- Covers camera, video transmitter and battery of a 68 g indoor quadcopter. 30,000 a year.
- Datum: floor amid the rotors; x forward, z up, mm.
- Three seats on the frame: (27, 0, 41.5) and (-6, ±16.5, 29.8). Each has a round recess 3.5 wide and 0.4 deep, and a 1.7 hole for a 1.4 x 5 screw from below.
- Frame walls at y ±14.1 reach z 31.8.
- To be cleared inside: camera clamp to z 44.5 at x 33 to 39; aerial tip at (17, 8, 45.8); cable tie to z 41.6 at x -3.
- The lens, 9.6 across, ends at (45, 0, 38.7) and needs a free view and cooling air round it.
- The battery slides in from the tail, within y ±12.9 and below z 33.8. A lamp and the power leads come out above it, up to z 40.
- Two straps of the frame cross over the battery: at x -31.5 to -27.3 up to z 34.8, and at x -14.6 to -3.2 up to z 38. Both reach y ±14 at z 33. On the rear one a wall stands at x -31.5 to -30.5, y -6.5 to 5, up to z 38.6.
- Landing on the roof in a 40 g knock: 27 N.

The shell has to span three seats, clear the tall parts inside and stay light. I mould it in ABS with 1 mm walls, which is tough and takes colour well.

The body is about 27 to 32 mm wide at its lower edge, but the rear seats lie at y ±16.5. Two side bulges reach out over them, so the rest can stay narrow. A boss hangs from each bulge and one from the roof. Their ends drop 0.4 mm into the frame's recesses, which locates the canopy. They don't share the 27 N evenly: a level landing meets the roof at its highest point, near x 38, which is 11 mm ahead of the front seat. By moments about the rear seats the front boss then carries 27 × 44 / 33 = 36 N, and each rear screw is pulled by 4.5 N. The front boss bears on 5.7 mm² round the screw hole, so its end sees about 6 MPa, where ABS yields near 40. The weak spot is the 1 mm roof round this boss. As a flat plate 22 mm across, clamped at its rim, it sees 1.5 × 36 / π × 1.35 × ln(11 / 1.6) = 45 MPa, which is past yield. Four ribs under the roof must spread the boss's load to 5 mm from its middle, which brings this to about 18 MPa. How far the roof then bends is still open, and a drop on the roof must show it.

All sides lean inward towards the roof, so the mould opens straight up and down. The lower edge runs at z 32, drops to 30.5 under the bulges, and rises at the nose into a visor, which leaves the front open for view and air. It rises at the tail too, clear of battery, lamp and leads. But it passes the wall on the rear strap by only 0.1 mm, and the canopy can shift by 0.15 mm in its recesses, so the two may touch. The tail edge must rise by another 0.4 mm there.

The part in CadQuery (millimetres):

```python
"""Canopy."""

import math
import cadquery as cq

FAR = 70  # reach of trimming cuts
RIB_DRAFT = 0.6
SCREW_L = 5
PILOT_D = 1.1
BOSS_D = 3.2
DECK_Z, DECK = 24.3, 1
DECK_TOP = DECK_Z + DECK
HULL_Y = 14.1
HULL_WALL = 1.2
BAY_Y = HULL_Y - HULL_WALL
BAY_TOP = DECK_TOP + 8.5
BAY_SECTION = [(BAY_Y + 0.2, DECK_Z), (BAY_Y + 0.1, BAY_TOP - 0.8), (BAY_Y - 0.7, BAY_TOP)]  # half outlines, as y and z
RAIL_TOP = 29.8
CANOPY_WALL, CANOPY_Z, CANOPY_EDGE = 1, 32, 1.3
PLAN_Z = (29, 50)
PLAN_LOW = [(-33, 13.2), (-20, 14), (0, 13.7), (20, 13.4), (35, 13.1), (42.6, 11.3), (48.7, 6.5), (52.2, 0)]
PLAN_HIGH = [(-29.3, 8.4), (-19, 10.4), (0, 11.9), (20, 12.2), (35, 11.9), (41.8, 10.4), (47.8, 5.9), (51, 0)]
ROOF_LINE = [(-36, 43.2), (-20, 44.9), (0, 47), (20, 48.5), (38, 49.1), (55, 48.3)]
ROOF_R = 55
CHANNEL_Y, CHANNEL_START, CHANNEL_RISE, CHANNEL_BANK = 5.2, (-30, 41.3), 7, 35
CANOPY_HEM = [(-34, 42.6), (-24.4, CANOPY_Z), (38.6, CANOPY_Z), (41, 37.5), (43, 43), (46, 45), (54, 45.6)]
SKIRT = [(-2, 16.2, 39.2), (41, 14.8, 34.4)]  # x, half width, height at which its slope is SKIRT_ROOT from the middle
SKIRT_ROOT, SKIRT_LAND = 11, 0.6
SCOOP_PLAN = [(3.2, 10), (3.2, 12.8), (-3.2, 20.4), (-22, 18), (-26, 14), (-27.5, 10)]
SCOOP_ROOF, SCOOP_SLOPE = (2, 12.8, 40), (0.165, -0.4)
SCOOP_DRAFT, SCOOP_Z, SCOOP_DROP = 5, 30.5, (16.4, 17.4)
SCOOP_VENT, SCOOP_VENT_X = [(30, 14.2), (32, 14.3), (33.1, 15), (33.1, 16.1), (32, 16.8), (30, 17)], (-28, -21.5)  # the open tail of a scoop, as height and half width
SCOOP_SCREW, SPIGOT = (-6, 16.5), 0.4
TOWER_X = 27
TOWER_TOP = 41.5


def both_sides(points):
    """A half outline and its mirror image in y, as one anticlockwise loop."""
    return [*[(x, -y) for x, y in points if y], *reversed(points)]


def prism(plane, outline, reach=FAR):
    """An outline drawn out to both sides of its plane."""
    return cq.Workplane(plane).workplane(offset=-reach).polyline(outline).close().extrude(2 * reach)


def frustum(levels):
    """A tapered block through rectangles (z, x0, x1, y0, y1)."""
    wires = [
        cq.Wire.makePolygon([cq.Vector(x0, y0, z), cq.Vector(x1, y0, z), cq.Vector(x1, y1, z), cq.Vector(x0, y1, z)], close=True)
        for z, x0, x1, y0, y1 in levels
    ]
    return cq.Workplane(obj=cq.Solid.makeLoft(wires, True))


def lean(height, angle=RIB_DRAFT):
    return height * math.tan(math.radians(angle))


def post(d, z0, z1, angle=RIB_DRAFT):
    """A drafted round post or core pin, d across at z0 and slimmer at z1."""
    return (
        cq.Workplane("XZ")
        .polyline([(0, z0), (d / 2, z0), (d / 2 - lean(abs(z1 - z0), angle), z1), (0, z1)])
        .close()
        .revolve(360, (0, 0, 0), (0, 1, 0))
    )


def pilot_hole(z0, z1, d):
    """A screw's pilot hole with its lead-in at z0."""
    way = math.copysign(0.2, z1 - z0)
    return (
        cq.Workplane("XZ")
        .polyline([(0, z0), (d / 2 + 0.2, z0), (d / 2, z0 + way), (d / 2, z1), (0, z1)])
        .close()
        .revolve(360, (0, 0, 0), (0, 1, 0))
    )


SCOOP_SCREWS = both_sides([SCOOP_SCREW])


def canopy_plan(points, z, inset):
    """The canopy's outline at one height: a straight tail, and one curve round the sides and nose."""
    side = cq.Edge.makeSpline([cq.Vector(x, y, z) for x, y in both_sides(points)])
    spots = [(side.positionAt(k / 40), side.tangentAt(k / 40)) for k in range(41)]
    line = [p + cq.Vector(-t.y, t.x, 0) * inset for p, t in spots]
    for end in (0, -1):
        line[end] += cq.Vector(inset, 0, 0)
    curve = cq.Edge.makeSpline(line, parameters=list(range(len(line))))
    return cq.Wire.assembleEdges([curve, cq.Edge.makeLine(line[-1], line[0])])


def canopy_body(inset=0):
    """The canopy as a solid; with an inset, the room inside it."""
    sag = ROOF_R - math.sqrt(ROOF_R ** 2 - 16 ** 2)
    sections = [
        cq.Workplane("YZ", origin=(x, 0, 0))
        .moveTo(-16, z - inset - sag)
        .threePointArc((0, z - inset), (16, z - inset - sag))
        .lineTo(16, 20)
        .lineTo(-16, 20)
        .close()
        .val()
        for x, z in ROOF_LINE
    ]
    roof = cq.Workplane(obj=cq.Solid.makeLoft(sections))

    scoop = cq.Workplane("XY", origin=(0, 0, PLAN_Z[0])).polyline(SCOOP_PLAN).close()
    if inset:
        scoop = scoop.offset2D(-inset, "intersection")
    scoop = scoop.extrude(12, taper=SCOOP_DRAFT)
    lid = cq.Plane(SCOOP_ROOF, (1, 0, SCOOP_SLOPE[0]), (-SCOOP_SLOPE[0], -SCOOP_SLOPE[1], 1))
    scoop = scoop.cut(cq.Workplane(lid).workplane(offset=-inset).rect(2 * FAR, 2 * FAR).extrude(FAR))
    if not inset:
        scoop = scoop.faces(">Z").edges(">Y").fillet(CANOPY_EDGE)

    sections = []
    for x, y, z in SKIRT:
        half = [(PLAN_Z[0], y + 0.1 - inset), (CANOPY_Z + SKIRT_LAND - 0.6 * inset, y - inset), (z - 1.3 * inset, SKIRT_ROOT - 0.4 * inset)]
        end = x - (1.5 * inset if x < 0 else 0)
        sections.append(cq.Wire.makePolygon([cq.Vector(end, b, a) for a, b in both_sides(half)], close=True))
    skirt = cq.Workplane(obj=cq.Solid.makeLoft(sections, True))

    x, z = CHANNEL_START
    rise = math.radians(CHANNEL_RISE)
    foot, bank = CHANNEL_Y + 0.3 * inset, 4 / math.tan(math.radians(CHANNEL_BANK))
    channel = prism(
        cq.Plane((x, 0, z), (0, 1, 0), (math.cos(rise), 0, math.sin(rise))),
        [(-foot, -inset), (foot, -inset), (foot + bank, 4 - inset), (-foot - bank, 4 - inset)],
    )

    plans = [canopy_plan(points, z, inset) for points, z in zip((PLAN_LOW, PLAN_HIGH), PLAN_Z)]
    body = cq.Workplane(obj=cq.Solid.makeLoft(plans, True)).intersect(roof)
    if not inset:
        body = body.faces(">Z").edges("not <X").fillet(CANOPY_EDGE)
    return body.cut(channel).union(skirt).union(scoop).union(scoop.mirror("XZ"))


def under_canopy():
    """All that lies below the canopy's lower edge: it rises at tail and nose, drops along the scoops and arches over their vents."""
    below = prism("XZ", [(-FAR, 0), (-FAR, CANOPY_HEM[0][1]), *CANOPY_HEM, (FAR, CANOPY_HEM[-1][1]), (FAR, 0)])
    bay = [(y, z) for z, y in both_sides([(z, y) for y, z in BAY_SECTION])]
    below = below.union(cq.Workplane("YZ", origin=(SCOOP_VENT_X[1], 0, 0)).polyline(bay).close().extrude(-FAR))  # the pack's way
    for side in (1, -1):
        drop = prism("YZ", [(side * SCOOP_DROP[0], CANOPY_Z), (side * SCOOP_DROP[1], SCOOP_Z), (side * FAR, SCOOP_Z), (side * FAR, CANOPY_Z)])
        below = below.cut(drop.intersect(frustum([(SCOOP_Z, CANOPY_HEM[1][0] + 1, 4, -FAR, FAR), (CANOPY_Z, CANOPY_HEM[1][0], 5, -FAR, FAR)])))
        (x0, x1), vent = SCOOP_VENT_X, prism("YZ", [(side * y, z) for z, y in SCOOP_VENT])
        below = below.union(vent.intersect(frustum([(PLAN_Z[0], x0, x1, -FAR, FAR), (CANOPY_Z + 2, x0 + 0.5, x1 - 0.5, -FAR, FAR)])))
    return below


def canopy_bosses():
    """Three screw bosses that hang from the roof and the scoops."""
    seat = RAIL_TOP - SPIGOT
    bosses = post(BOSS_D + 0.15, 49, TOWER_TOP - SPIGOT).translate((TOWER_X, 0, 0))
    for x, y in SCOOP_SCREWS:
        bosses = bosses.union(post(BOSS_D + 0.1, 39, seat, 0.55).translate((x, y, 0)))
        bosses = bosses.union(frustum([(CANOPY_Z, x - 0.4, x + 0.4, *sorted((y, y * 1.25))), (39, x - 0.5, x + 0.5, *sorted((y, y * 1.25)))]))
    bosses = bosses.intersect(canopy_body(CANOPY_WALL / 2))
    for spot in [*[(x, y, seat) for x, y in SCOOP_SCREWS], (TOWER_X, 0, TOWER_TOP - SPIGOT)]:
        bosses = bosses.cut(pilot_hole(0, SCREW_L + 1.3, PILOT_D).translate(spot))
    return bosses


def make_canopy():
    return canopy_body().cut(canopy_body(CANOPY_WALL)).cut(under_canopy()).union(canopy_bosses())


result = make_canopy()
```
